- Closes the port wing of a drone and takes the knocks when it is carried or tips over.
- Datum: x aft from the nose, y to starboard, z up. It starts at y −884, where it is bonded to the wing panel, and must end at y −1,000.
- Aerofoil at the joint: x 252 to 435, 11 % thick.
- A 12 mm carbon spar stands 16 mm out of the panel at x 298.5, z 194. In frost the nylon wing shrinks and the spar's end comes up to 1.7 mm further out.
- The aileron's 3 mm hinge pin ends here, at x 397, z 192. It reaches about 6 mm in, must stay captive and needs end room.
- The panel's end face stops at x 391. Behind it the aileron swings, 1.3 mm from the tip.
- Air load about 6 N.
- −20 to +35 °C; 120 a year.

Knocks and frost shape this piece more than the 6 N of lift. Sintered PA12 is tough, and it forms the curved tip with both sockets inside.

The skin grows from 0.85 mm at the joint to 1.0 mm, with 1.3 mm more, measured fore and aft, in the leading edge, where the tip gets hit. Square to the edge that makes 2 mm of wall at the joint, but less than 1 mm near y −989, where the edge sweeps back. This bend is the weak spot: knock a first piece there before the rest are made. The last 11 mm are solid.

The spar's socket is 12.4 mm wide, in a 14.2 mm sleeve, and ends 3 mm beyond the spar. The spar stays dry in it and must slide, or 1.7 mm of movement strains the bond and can push the tip off. A sintered hole may come out 0.2 mm small: that would take up all the play of a 12.2 mm socket and jam the spar, but leaves 0.2 mm in this one. Glue goes only on the 0.9 mm rib that closes the joint face, and only ahead of x 391, so that the aileron stays free; windows in this rib let the powder out.

The hinge pin ends in a blind socket, 3.6 mm wide and 7 mm deep, with a 1.5 mm floor. That keeps it captive without any fastener.

The part in CadQuery (millimetres):

```python
"""Left wing tip."""

from math import acos, copysign, cos, pi, radians, sqrt, tan
import cadquery as cq

AFT = cq.Vector(1, 0, 0)
OUT = cq.Vector(0, 1, 0)
FAR = 1200
SLIDE = 0.4  # a sliding fit in a sintered piece
WALL = 1.0
WING_Z, DIHEDRAL, CAMBER, EDGE = 169, 1.5, 0.03, 1.0
ROOT_Y = 89
CUFF_Y = 104
TIP_Y = 884
JOINT_Y = 505  # a bonded joint fits the panels to the printer
INNER_ROWS = [(ROOT_Y, 236, 468, 0.13), (JOINT_Y, 236, 458, 0.12)]
OUTER_ROWS = [INNER_ROWS[-1], (630, 236, 450, 0.118), (755, 240, 443, 0.114), (TIP_Y, 252, 435, 0.11)]
TIP_ROWS = [OUTER_ROWS[-1], (920, 264, 433, 0.11), (950, 283, 430, 0.105), (972, 306, 428, 0.1), (989, 338, 427, 0.09),
            (1000, 384, 425, 0.08)]
RIB = 0.9
TIP_SKINS = (0.85, 0.85, 0.9, 1, 1)
NOSE_BEAD = 1.3  # more wall in the leading edges, against knocks
SPAR_X, SPAR_Y, SPAR_D, SPAR_RISE = 298.5, (230, 900), 12, 5  # it runs from y 230 to 900, 5 above the chord line
SPAR_TIP_ROOM = 3
RIB_WINDOWS = [(274, 28, 13), (355, 56, 14)]  # x, length, height
AILERON_HINGE = [(471, 416), (TIP_Y, 397)]
HINGE_D = 3
PIN_SOCKET = 7


def rod(start, way, d, length, back=0):
    """A cylinder from back behind start to length beyond it."""
    way = way.normalized()
    return cq.Workplane(cq.Plane(start - way * back, normal=way)).circle(d / 2).extrude(length + back)


def curve(points):
    return cq.Edge.makeSpline(points, parameters=list(range(len(points))))


def lofted(sections):
    return cq.Workplane(obj=cq.Solid.makeLoft(sections))


def foil_point(row, u):
    """A point of an aerofoil (span, leading edge, trailing edge, thickness, camber, height); u runs from 1 at the
    upper trailing edge through 0 at the nose to -1."""
    span, lead, trail, thick, camber, height = row
    chord, f = trail - lead, 1 - cos(u * pi / 2)
    half = 5 * thick * chord * (0.2969 * sqrt(f) - 0.126 * f - 0.3516 * f ** 2 + 0.2843 * f ** 3 - 0.1036 * f ** 4)  # NACA four-digit
    mean = camber * chord * f * (1 - f) * (5.3 - 3 * f)
    return cq.Vector(lead + f * chord, span, height + mean + copysign(half + EDGE / 2 * f, u))


def foil_normal(row, u):
    return (foil_point(row, min(u + 0.01, 1)) - foil_point(row, max(u - 0.01, -1))).cross(OUT).normalized()


def foil_u(row, x):
    return acos(1 - (x - row[1]) / (row[2] - row[1])) * 2 / pi


def room_end(row, inset):
    """Where the room between two skins has narrowed to the trailing edge's thickness."""
    u = 1
    while inset and (foil_point(row, u) - foil_point(row, -u)).z < 2 * inset + EDGE:
        u -= 0.005
    return u


def foil(row, inset=0, bead=0):
    end = room_end(row, inset)
    points = [foil_point(row, u) - foil_normal(row, u) * inset + AFT * (bead * max(1 - 5 * abs(u), 0))
              for u in (end * k / 12 for k in range(12, -13, -1))]
    return cq.Wire.assembleEdges([curve(points), cq.Edge.makeLine(points[-1], points[0])])


def between(rows, span):
    """The row at that span, on the straight line between its neighbours."""
    k = min(max(sum(row[0] <= span for row in rows), 1), len(rows) - 1)
    a, b = rows[k - 1], rows[k]
    return tuple(p + (q - p) * (span - a[0]) / (b[0] - a[0]) for p, q in zip(a, b))


def chord_z(y):
    return WING_Z + (y - CUFF_Y) * tan(radians(DIHEDRAL))


def wing_row(y):
    return (*between(INNER_ROWS + OUTER_ROWS[1:] + TIP_ROWS[1:], y), CAMBER, chord_z(y))


def wing_skin(x, y, side):
    row = wing_row(y)
    return foil_point(row, side * foil_u(row, x))


def hinge_end(span, x):
    """The middle of the section at an end of a hinge line."""
    return (wing_skin(x, span, 1) + wing_skin(x, span, -1)) * 0.5


SPAR_START, SPAR_END = (cq.Vector(SPAR_X, y, chord_z(y) + SPAR_RISE) for y in SPAR_Y)


def hinge_rod(hinge, d, span, length):
    a, b = (hinge_end(*end) for end in hinge)
    return rod(a + (b - a) * ((span - a.y) / (b.y - a.y)), b - a, d, length)


def wing_rib(y, thick=RIB):
    """A rib with windows for the powder to leave by"""
    rib = cq.Workplane("XZ", origin=(0, y, 0)).rect(FAR, FAR)
    for x, length, height in RIB_WINDOWS:
        upper, lower = wing_skin(x, y, 1), wing_skin(x, y, -1)
        rib = rib.moveTo(x, (upper + lower).z / 2).slot2D(length, min(height, round((upper - lower).z / 2)))
    return rib.extrude(thick / 2, both=True)


def spar_hole(d=SPAR_D + SLIDE, past=0):
    return rod(SPAR_START, SPAR_END - SPAR_START, d, (SPAR_END - SPAR_START).Length + past, back=past)


def make_right_wing_tip():
    spans = [row[0] for row in TIP_ROWS]
    room = (
        lofted([foil(wing_row(y), skin, NOSE_BEAD) for y, skin in zip(spans, TIP_SKINS)])
        .cut(wing_rib(TIP_Y, 2 * RIB))
        .cut(spar_hole(SPAR_D + SLIDE + 2 * RIB, SPAR_TIP_ROOM + WALL))
        .cut(hinge_rod(AILERON_HINGE, 5.5, TIP_Y, PIN_SOCKET + 1.5))
    )
    return (
        lofted([foil(wing_row(y)) for y in spans])
        .cut(room)
        .cut(spar_hole(past=SPAR_TIP_ROOM))
        .cut(hinge_rod(AILERON_HINGE, HINGE_D + 0.6, TIP_Y - 1, PIN_SOCKET + 1))
    )


result = make_right_wing_tip().mirror("XZ")
```
